Design the support for the upper half of a motor cover on a ceiling-hung robot. Coordinates are x across the drive and y along it from the arm's plane; heights are from the ceiling plate's top.

- The plate ends at y = 177. It offers two M5 threads at x = ±42, y = 164.
- The cover is a 3 mm plastic skin sloping 42° to the horizontal. Five M3 screws enter it square to its surface, 11 mm below the plate's top, at (±100.7, 190), (±107.6, 297) and (0, 386).
- Two strips that carry the lower cover's nose come up from below with M4 threads at (±46.3, 332).
- Three motor leads rise at y = 242, 274 and 303, within x = ±18, and bend over towards the plate. Warm air rises with them.
- It carries the covers, about 0.8 kg, while the robot shakes.
- The upper cover comes off from outside, with no loose nuts.

Build 400 a year.

Five sloping screw points, two strips and two plate threads can all be served by one sheet, so I cut a flat frame from 3 mm stainless 304 and bend five tabs down.

The frame lies on the plate from y = 152, under two M5 screws, and reaches out over the motor to y = 359. Its outline runs parallel to the cover, 37 mm inside it. Each tab is 12 mm wide and bent down 42° at a 3 mm radius, so it lies flat against the inside of the skin. An M3 thread in it has six turns in 3 mm of steel, and no nut is needed.

A window of 96 × 126 mm, with 24 mm corners, lets the leads rise and bend and the warm air pass. It leaves 30 to 34 mm of sheet beside the motor, 34 mm at the nose and 24 mm at the two corners between them, where the strips' M4 screws go through.

The threads are made after bending, which keeps them clear of the brake.

The model, in OpenSCAD:

```openscad
// Collar frame.

$fn = 96;

CLEAR_4 = 4.5;
CLEAR_5 = 5.5;
PLATE_Z = 70;  // the ceiling plate's underside over the drive's axis, from which each _Z here is counted; the model's own z = 0 is the plate's top
PLATE_T = 20;
WAIST_S = 88;
BELLY_S = 277;
WAIST_R = 95;
BELLY_R = 119;
NECK_R = 305;
BELLY_Z = 11;
CREASE_Z = 69;
WALL = 3;
COLLAR_SLOPE = 42;
TUB_DRAFT = 1.5;  // the upright walls lean out by this many degrees to leave the tool
RIM_OUT = (CREASE_Z - BELLY_Z) * tan(TUB_DRAFT);
HANGER_AT = [50, 130];
HANGER_SCREW_R = 72;
DOT_S = [188, 297];
DOT_Z = 79;
FRAME_T = 3;
FRAME_R = 3;
FRAME_FROM = 152;
FRAME_INSET = 37;
TAB_W = 12;
TAB_ROOT = 12;
TAB_TAIL = 6;
WINDOW_W = 96;
WINDOW_L = 126;
WINDOW_S = 262;
FRAME_SCREW_X = 42;
FRAME_SCREW_S = 164;
TAB_SCREW_D = 3;
eps = 0.1;

function polar(r, a) = [r * cos(a), r * sin(a)];

FRAME_SCREWS = [for (way = [-1, 1]) [way * FRAME_SCREW_X, FRAME_SCREW_S]];
HANGER_SCREWS = [for (a = HANGER_AT) [0, BELLY_S] + polar(HANGER_SCREW_R, a)];
SWELL_R = (pow(BELLY_S - WAIST_S, 2) + pow(BELLY_R - WAIST_R, 2)) / (2 * (BELLY_R - WAIST_R)) - NECK_R;
SWELL = asin((BELLY_S - WAIST_S) / (NECK_R + SWELL_R));

// An arc's points, without its last one.
function arc(centre, r, from, to, steps) =
    [for (i = [0 : steps - 1]) centre + polar(r, from + (to - from) * i / steps)];

// The cover from above, from start on: neck, swell and dome, arcs that run into each other.
module cover_plan(inset, start) {
    neck = NECK_R + inset;
    side = concat(
        arc([WAIST_R + NECK_R, WAIST_S], neck, 180 - asin((start - WAIST_S) / neck), 180 - SWELL, 12),
        arc([BELLY_R - SWELL_R, BELLY_S], SWELL_R - inset, -SWELL, 0, 36),
        arc([0, BELLY_S], BELLY_R - inset, 0, 90, 60)
    );
    polygon(concat(
        side,
        [[0, BELLY_S + BELLY_R - inset]],
        [for (i = [len(side) - 1 : -1 : 0]) [-side[i].x, side[i].y]]
    ));
}

function collar_inset(z, wall = 0) =
    (z - CREASE_Z) / tan(COLLAR_SLOPE) + wall / sin(COLLAR_SLOPE) - RIM_OUT;

// Where the five screws sit round the collar: a point of the plan and the way it looks there.
LEAN = asin((BELLY_S - DOT_S[0]) / SWELL_R);
TURN = asin((DOT_S[1] - BELLY_S) / (BELLY_R - collar_inset(DOT_Z)));
SIDE_STATIONS = [
    [BELLY_R - SWELL_R * (1 - cos(LEAN)), DOT_S[0], -LEAN],
    [BELLY_R * cos(TURN), BELLY_S + BELLY_R * sin(TURN), TURN]
];
COLLAR_STATIONS = concat(
    SIDE_STATIONS,
    [[0, BELLY_S + BELLY_R, 90]],
    [for (s = SIDE_STATIONS) [-s[0], s[1], 180 - s[2]]]
);

FRAME_Z = PLATE_Z + PLATE_T;
TAB_SAG = 0.15;  // a flat tab meets the collar's round inside with its edges
TAB_KNEE = collar_inset(FRAME_Z + FRAME_T, WALL + TAB_SAG) + (FRAME_R + FRAME_T) * tan(COLLAR_SLOPE / 2);  // inset at which a tab's bend begins
TAB_SCREW = (TAB_KNEE - collar_inset(DOT_Z)) * cos(COLLAR_SLOPE) + (FRAME_Z - FRAME_R - DOT_Z) * sin(COLLAR_SLOPE);  // from the bend's end to the screw

module frame_plan() {
    difference() {
        offset(r = FRAME_R) offset(delta = -FRAME_R)
            cover_plan(FRAME_INSET, FRAME_FROM);
        translate([0, WINDOW_S])
            offset(r = WINDOW_W / 4)
                square([WINDOW_W / 2, WINDOW_L - WINDOW_W / 2], center = true);
        for (p = FRAME_SCREWS) translate(p) circle(d = CLEAR_5);
        for (p = HANGER_SCREWS) translate(p) circle(d = CLEAR_4);
    }
}

// A point of the tab's profile: r from the bend's axis, turned by a, then along the tab.
function bent(r, a, along = 0) =
    [r * sin(a) + along * cos(a), -FRAME_R + r * cos(a) - along * sin(a)];

// One tab, its bend beginning at x = 0.
module frame_tab() {
    steps = 16;
    outer = FRAME_R + FRAME_T;
    tail = TAB_SCREW + TAB_TAIL;
    difference() {
        rotate([90, 0, 0])
            linear_extrude(TAB_W, center = true)
                polygon(concat(
                    [[-TAB_ROOT, 0], [-TAB_ROOT, FRAME_T]],
                    [for (i = [0 : steps]) bent(outer, COLLAR_SLOPE * i / steps)],
                    [bent(outer, COLLAR_SLOPE, tail), bent(FRAME_R, COLLAR_SLOPE, tail)],
                    [for (i = [steps : -1 : 0]) bent(FRAME_R, COLLAR_SLOPE * i / steps)]
                ));
        translate([0, 0, -FRAME_R])
            rotate([0, COLLAR_SLOPE, 0])
                translate([TAB_SCREW, 0, FRAME_R - eps])
                    cylinder(d = TAB_SCREW_D, h = FRAME_T + 2 * eps);
    }
}

union() {
    linear_extrude(FRAME_T) frame_plan();
    for (s = COLLAR_STATIONS)
        translate([s[0], s[1], 0])
            rotate([0, 0, s[2]])
                translate([-TAB_KNEE, 0, 0])
                    frame_tab();
}
```
